On top of a turning winch, a small tower holds the sheave over which a crystal hangs. Design its wall.

- Stands on the winch's aluminium lid, round an opening of 268, and is welded there
- Carries an aluminium cap, also welded on, whose underside is 430 above the lid
- The sheave hangs from the cap, 37 mm off the tower's axis, and pulls down with 9 kN
- Sheave and fork reach out to 128 from the tower's axis
- Vacuum inside, room air outside; both welds must be tight
- The whole head turns at up to 35 rpm, and the tower's axis lies 48 off the centre of rotation, so weight counts
- 30 a year

Weight off the centre of rotation has to be balanced elsewhere, so I want a light wall. Lid and cap are aluminium and are welded on, which points to the same metal: 6061-T6 tube, sawn to 430 mm. Nothing else needs machining.

A tube of 280 x 6 has a bore of 268. It meets the lid's opening without a step and leaves 6 mm beside the sheave. It weighs 5,165 mm² × 430 × 2.7 g/cm³ = 6 kg; in steel it would be about 17.

The load hardly matters. 9 kN press with 1.7 MPa, and the offset of 37 mm adds 1.0. The wall is 6 mm because it has to be welded tight and stay round, not because of stress. I leave it without ports, so the two end welds are its only possible leaks.

CAD program (build123d, mm):

```python
"""Tower tube."""

from math import cos, radians, sin
from build123d import *

UP = (0, 0, 1)
RIGHT = (1, 0, 0)
BACK = (0, 1, 0)
WAY = {"X": RIGHT, "Y": BACK, "Z": UP}
CENTRE = ((0, 0),)
CUT = Mode.SUBTRACT


def polar(r, angle, about=(0, 0)):
    return about[0] + r * cos(radians(angle)), about[1] + r * sin(radians(angle))


HOUSING_TOP = 12668
TOWER_TOP = 13150
TOWER_D = 280


def across(axis, level):
    return {"X": Plane.YZ.offset(level), "Y": Plane.XZ.offset(-level), "Z": Plane.XY.offset(level)}[axis]


def ring(outer, inner, lo, hi, places=CENTRE, axis="Z", mode=Mode.ADD):
    with BuildSketch(across(axis, lo)) as sketch:
        with Locations(*places):
            Circle(outer / 2)
            Circle(inner / 2, mode=CUT)
    extrude(sketch.sketch, hi - lo, dir=WAY[axis], mode=mode)


def radial(d, r0, r1, z, angle, mode=Mode.ADD):
    """A round boss or hole that points away from the z axis."""
    with BuildSketch(Plane((*polar(r0, angle), z), x_dir=UP, z_dir=(*polar(1, angle), 0))) as sketch:
        Circle(d / 2)
    extrude(sketch.sketch, r1 - r0, mode=mode)


outer = TOWER_D
t = 6
span = (HOUSING_TOP + 22, TOWER_TOP - 30)
openings = ()

with BuildPart() as p:
    ring(outer, outer - 2 * t, 0, span[1] - span[0])
    for d, z, angle in openings:
        radial(d, outer / 2 - t - 20, outer / 2 + 10, z - span[0], angle, CUT)

result = p.part
```
